- What it is: the soft front of a humanoid robot's trunk. People bump into it, and it comes off by hand for washing.
- Datum: the waist's centre, x forward, z up.
- Battery lid behind it: 160 mm wide, 188 over its screw lugs, with a blister reaching x = 83 between z = 108 and 196. Four bosses end at x = 77, at y = ±52, z = 135 and 330, each with a Ø6 hole 5.2 deep.
- Shoulders: Ø70 drives on axes at x = −10, z = 396. Separate soft shoulder pieces start at y = ±120.
- Neck piece: fastens on a plane through x = 74, z = 436 that falls 33 degrees toward the front.
- Back cover: meets this one at x = −18.
- Below, a hard waist tub stays visible at the sides up to z = 93.
- Load: touch only. Indoors, 5 to 35 °C.
- 12,000 a year.

It must be soft, washable and removable without tools. Foam pressed behind a knit face does all three in one moulding, and 12,000 a year justifies the mould.

The wall is about 4.5 mm. That cushions a bump and still lets the shell keep its shape. The belly is nearly flat and stands 5 to 8 mm clear of the lid's blister.

Four foam pegs, 8 mm thick, squeeze into the lid's 6 mm holes. They hold by friction, so a pull frees the cover. Each stands on a 12 mm pad that spreads the pull into the wall.

At the armholes and the neck the skin turns into flat hems 4 mm thick, which give the neighbouring soft pieces a face to meet or fasten on. The armholes are Ø80 and leave 5 mm round the drives. The lower edge drops to z = 46 in the middle and rises to 93 at the sides, where the tub shows.

The part in build123d (millimetres):

```python
"""Chest cover."""

import math
from bisect import bisect
from collections import namedtuple
from functools import cache
from itertools import accumulate
from build123d import *

X, Y, Z, ORIGIN = Vector(1, 0, 0), Vector(0, 1, 0), Vector(0, 0, 1), Vector(0, 0, 0)
SHOULDER = (-10, 166, 396)  # from the waist's centre
DRAFT = 1.5
FOAM = 4
PEG, PEG_SQUEEZE, PEG_LENGTH = 6, 0.25, 7  # the covers' foam pegs are squeezed into holes in the frames
TORSO_ROWS = [(44, 108, -110, 92, 3.2, -18), (104, 111, -113, 93, 3.2, -18), (174, 114, -116, 95, 3.1, -18), (254, 119, -120, 101, (3.1, 2.9), -18),
              (304, 126, -128, 108, (3.0, 2.6), -18), (329, 136, -131, 109, (2.7, 2.3), -18), (364, 145, -132, 100, (2.4, 2.0), -18), (399, 148, -129, 88, (2.3, 1.8), -18),
              (439, 144, -111, 72, (2.1, 1.8), -18), (460, 131, -99, 63, (1.9, 1.9), -18), (481, 101, -85, 59, (1.8, 2.1), -18), (501, 66, -66, 59, 2.0, -18), (530, 45, -49, 60, 2.0, -18)]
ARMHOLE = 46.4
NECKLINE = (74, 436)
JAW_SLANT = 33
PACK_X = (-66, 72)
RAIL_X = PACK_X[0] - 4
SHIRT_PEGS = {1: [(y, z) for y in (-52, 52) for z in (135, 330)], -1: [(y, z) for y in (-72, 72) for z in (222, 282)]}
SHIRT_SEAT = {1: PACK_X[1] + 5, -1: RAIL_X - 6}


def at(origin=ORIGIN, z=Z, x=X):
    return Plane(origin, x_dir=x, z_dir=z)


def tan(angle):
    return math.tan(math.radians(angle))


def outline(points, radius=0):
    """A polygon that faces +z, with rounded corners if a radius is given."""
    area = sum(a[0] * b[1] - b[0] * a[1] for a, b in zip(points, [*points[1:], points[0]]))
    face = Face(Wire.make_polygon(points if area > 0 else points[::-1]))
    return face.fillet_2d(radius, face.vertices()) if radius else face


def oblong(x0, x1, y0, y1, radius=0):
    return outline([(x0, y0), (x1, y0), (x1, y1), (x0, y1)], radius)


def through(face, plane, start=-400, end=400):
    """A prism of that outline along the plane's normal."""
    return Solid.extrude(plane.offset(start) * face, plane.z_dir * (end - start))


def post(x, y, d, z0, z1, draft=DRAFT):
    """A round boss that is d across at z1 and widens toward z0."""
    return Solid.make_cone(d / 2 + abs(z1 - z0) * tan(draft), d / 2, abs(z1 - z0), at((x, y, z0), Z * (z1 - z0)))


def beyond(plane):
    return through(oblong(-600, 600, -600, 600), plane, 0, 600)


def chamfered(profile):
    """A profile's corners (diameter, z); a third number chamfers that corner."""
    points = []
    for before, corner, after in zip(profile[-1:] + profile[:-1], profile, profile[1:] + profile[:1]):
        a, b, c = (Vector(p[0] / 2, p[1]) for p in (before, corner, after))
        points += [b + (p - b).normalized() * corner[2] for p in (a, c)] if len(corner) > 2 else [b]
    return [(2 * p.X, p.Y) for p in points]


def turned(*profile):
    """A piece of revolution about z."""
    with BuildPart() as piece:
        with BuildSketch(Plane.XZ):
            add(outline([(d / 2, z) for d, z in chamfered(profile)]))
        revolve(axis=Axis.Z)
    return piece.part


def section(x, y0, y1, z0, z1, n, mid, slope, side):
    """The outline across X at x: y0 to y1 wide at height mid, z0 to z1 high. n: 2 an ellipse, 3 full, 6 nearly square; (above, below) if they differ. Both halves lean in from mid by slope, the draft."""
    y, half, edges = (y0 + y1) / 2, (y1 - y0) / 2, []
    for high, power in zip((z1 - mid, z0 - mid), n if isinstance(n, tuple) else (n, n)):
        if abs(high) < 1e-6:
            edges.append(Edge.make_line((x, y1, mid), (x, y0, mid)))
            continue
        lean = min(slope * abs(high), 0.6 * half)
        turns = [k * math.pi / 400 for k in range(401)]
        rise = [abs(math.sin(t)) ** (2 / power) if 0 < k < 400 else 0 for k, t in enumerate(turns)]
        fine = [Vector(x, y + (half - lean * r) * math.copysign(abs(math.cos(t)) ** (2 / power), math.cos(t)), mid + high * r) for t, r in zip(turns, rise)]
        run = [0, *accumulate((b - a).length for a, b in zip(fine, fine[1:]))]
        spots = [(bisect(run, s := run[-1] * k / 12) - 1, s) for k in range(1, 12)]
        points = [fine[0], *(fine[i] + (fine[i + 1] - fine[i]) * ((s - run[i]) / (run[i + 1] - run[i])) for i, s in spots), fine[-1]]
        ways = [Vector(0, -lean, way * high).normalized() * (run[-1] / 12) for way in (1, -1)]
        edges.append(Edge.make_spline(points, ways, parameters=list(range(13)), scale=False))
    return Wire([edges[side < 0], Edge.make_line((x, y0, mid), (x, y1, mid))] if side else edges)


def rounded(s, depth, how):
    """Rows that close the end s over depth: a "dome", a barrel about "y" or "z" (which narrows at its tip, for draft), or "flat" with an edge of that radius."""
    x, y0, y1, z0, z1, n, mid = s
    y, out = (y0 + y1) / 2, []
    for f in (0.12, 0.2, 0.3, 0.4, 0.5, 0.6, 0.7, 0.8, 0.87, 0.93, 0.97, 0.99, 1):
        fy, fz = {"dome": (f, f), "y": (1, f), "z": (f, 1 - (1 - f) ** 4 * 1.3), "flat": (1, 1)}[how]
        edge = abs(depth) * (1 - f) * (how == "flat")
        out.append((x + depth * (1 - math.sqrt(1 - f * f)), y + (y0 - y) * fy + edge, y + (y1 - y) * fy - edge, mid + (z0 - mid) * fz + edge, mid + (z1 - mid) * fz - edge, n, mid))
    return out


def even(rows):
    """Rows at even steps, on curves that pass through the given ones and never overshoot them: a loft through uneven sections bulges."""
    flat = [(*r[:5], *(r[5] if isinstance(r[5], tuple) else (r[5], r[5])), r[6]) for r in rows]
    steps = [math.hypot(b[0] - a[0], max(abs(v - u) for u, v in zip(a[1:5], b[1:5]))) for a, b in zip(flat, flat[1:])]
    rates = [[(v - u) / h for u, v in zip(a, b)] for a, b, h in zip(flat, flat[1:], steps)]
    slopes = [rates[0], *([2 * p * q / (p + q) if p * q > 0 else 0 for p, q in zip(a, b)] for a, b in zip(rates, rates[1:])), rates[-1]]
    out, count = [], min(max(round(sum(steps) / 15), 20), 40)
    for i in range(count):
        s, k = i * sum(steps) / (count - 1), 0
        while k < len(steps) - 1 and s > steps[k]:
            s, k = s - steps[k], k + 1
        t, h = s / steps[k], steps[k]
        r = [(1 + 2 * t) * (1 - t) ** 2 * a + t * (1 - t) ** 2 * h * p + t * t * (3 - 2 * t) * b + t * t * (t - 1) * h * q for a, b, p, q in zip(flat[k], flat[k + 1], slopes[k], slopes[k + 1])]
        out.append((*r[:5], (r[5], r[6]), r[7]))
    return out


def laid(rows, wall, start, end, past):
    rows = [(*r[:5], r[5] if len(r) > 5 else 2.5, r[6] if len(r) > 6 else (r[3] + r[4]) / 2) for r in rows]
    if wall:
        slope = lambda k, i: (rows[min(k + 1, len(rows) - 1)][i] - rows[max(k - 1, 0)][i]) / (rows[min(k + 1, len(rows) - 1)][0] - rows[max(k - 1, 0)][0])
        rows = [(r[0], *(r[i] + wall * math.hypot(1, slope(k, i)) * (1 if i % 2 else -1) for i in range(1, 5)), *r[5:]) for k, r in enumerate(rows)]
    for way, how in ((1, start), (-1, end)):
        first, rest = (rows[0], rows[1:]) if way > 0 else (rows[-1], rows[-2::-1])
        first = (first[0] + way * (wall if how else -past * bool(wall)), *first[1:])
        rows = ((rounded(first, way * max(how[0] - wall, 1), how[1]) if how else [first]) + rest)[::way]
    return even(rows)


def body(rows, wall=0.0, start=None, end=None, side=0, past=1.0, draft=1.5):
    """A smooth solid along X through rows (x, y0, y1, z0, z1, n, mid); n and mid may be left off; mid = z0 (a flat bottom) is for solid bodies with square or dome ends only.
    start, end: (depth, "dome", "y", "z" or "flat") closes that end inside the first or last x, round or with an edge radius, and the next row lies further in than depth; None cuts it square and leaves it open.
    With wall: the room inside, which runs past an open end. side: 1 or -1 gives only what lies above or below mid; a room then reaches 1 past it, so that a half shell is the one less the other."""
    rows = [(*r[:6], r[6] - side * bool(wall)) for r in laid(rows, wall, start, end, past)]
    near = [(rows[max(k - 1, 0)], rows[min(k + 1, len(rows) - 1)]) for k in range(len(rows))]
    steep = [min(math.hypot(1, max(abs(b[1] - a[1]), abs(b[2] - a[2])) / (b[0] - a[0])), 4) for a, b in near]
    return Solid.make_loft([section(*r, math.tan(math.radians(draft)) * s, side) for r, s in zip(rows, steep)])


def centred(rows):
    return [(x, -half, half, back, front, n, *(mid or [0])) for x, half, back, front, n, *mid in rows]


Form = namedtuple("Form", "outer hollow")


def peg(x, y, z, side, hole=PEG, pad=14):
    """A pad that reaches in from the wall and stops 1.5 short of the seat at z, and the peg on it"""
    d = hole / (1 - PEG_SQUEEZE)
    return [post(x, y, pad, z + side * 110, z + side * 1.5, 2), at((x, y, z + side * 2), Z * -side) * turned((0, 0), (d, 0), (d, PEG_LENGTH, d / 6), (0, PEG_LENGTH))]


UPRIGHT = at(ORIGIN, X, Z)  # stands a loft up: its x along Z, its z forward


def slanted(point):
    """The plane of the neckline or of the jaw, facing up and forward."""
    return Plane(Pos(point[0], 0, point[1]) * Rot(0, JAW_SLANT, 0))


ARMHOLES = [at((SHOULDER[0], way * (SHOULDER[1] - ARMHOLE), SHOULDER[2]), Y * way) for way in (1, -1)]


@cache
def shirt_form(side):
    """From the waist's centre, x forward and z up. The neck piece fastens on the flat hem at the neck; the shoulder pieces only meet those at the armholes."""
    rows = centred(TORSO_ROWS)
    belly = through(outline([(93.5, 0), (97, 306), (140, 372), (170, 372), (170, 0)], 10), Plane.XZ)  # the flat under the chest's crease
    hems = [*ARMHOLES, slanted(NECKLINE)] if side > 0 else ARMHOLES
    with BuildPart() as outer:
        add(UPRIGHT * body(rows, side=side))
        for plane in hems:
            add(beyond(plane), mode=Mode.SUBTRACT)
        if side > 0:
            add(belly, mode=Mode.SUBTRACT)
    with BuildPart() as hollow:
        add(UPRIGHT * body(rows, FOAM + 0.5, side=side))
        if side > 0:
            add(Pos(-FOAM - 1, 0, 0) * belly, mode=Mode.SUBTRACT)
        for plane in hems:
            add(beyond(plane.offset(-FOAM)), mode=Mode.SUBTRACT)
        for y, z in SHIRT_PEGS[side]:
            for solid in peg(z, y, SHIRT_SEAT[side], side, pad=12):
                add(UPRIGHT * solid, mode=Mode.SUBTRACT)
        for plane in ARMHOLES:
            add(through(Face(Wire.make_circle(40)), plane, -FOAM - 1, 1))
        add(through(oblong(-128, -30, -42, 42, 40), slanted(NECKLINE), -FOAM - 1, 1) if side > 0 else beyond(slanted(NECKLINE)))
        hem = [(-140, 95), (-100, 93), (-44, 46), (44, 46), (100, 93), (140, 95)] if side > 0 else [(-140, 93), (-60, 102), (60, 102), (140, 93)]
        add(through(outline([*hem, (140, 0), (-140, 0)], 14), Plane.YZ))
        if side < 0:  # the cooling air leaves under the collar
            for y in range(-36, 37, 12):
                add(through(oblong(y - 2.5, y + 2.5, 350, 390, 2), Plane.YZ, -160, -110))
    return Form(outer.part, hollow.part)


form = shirt_form(1)

with BuildPart() as piece:
    add(form.outer)
    if form.hollow:
        add(form.hollow, mode=Mode.SUBTRACT)

result = piece.part
```
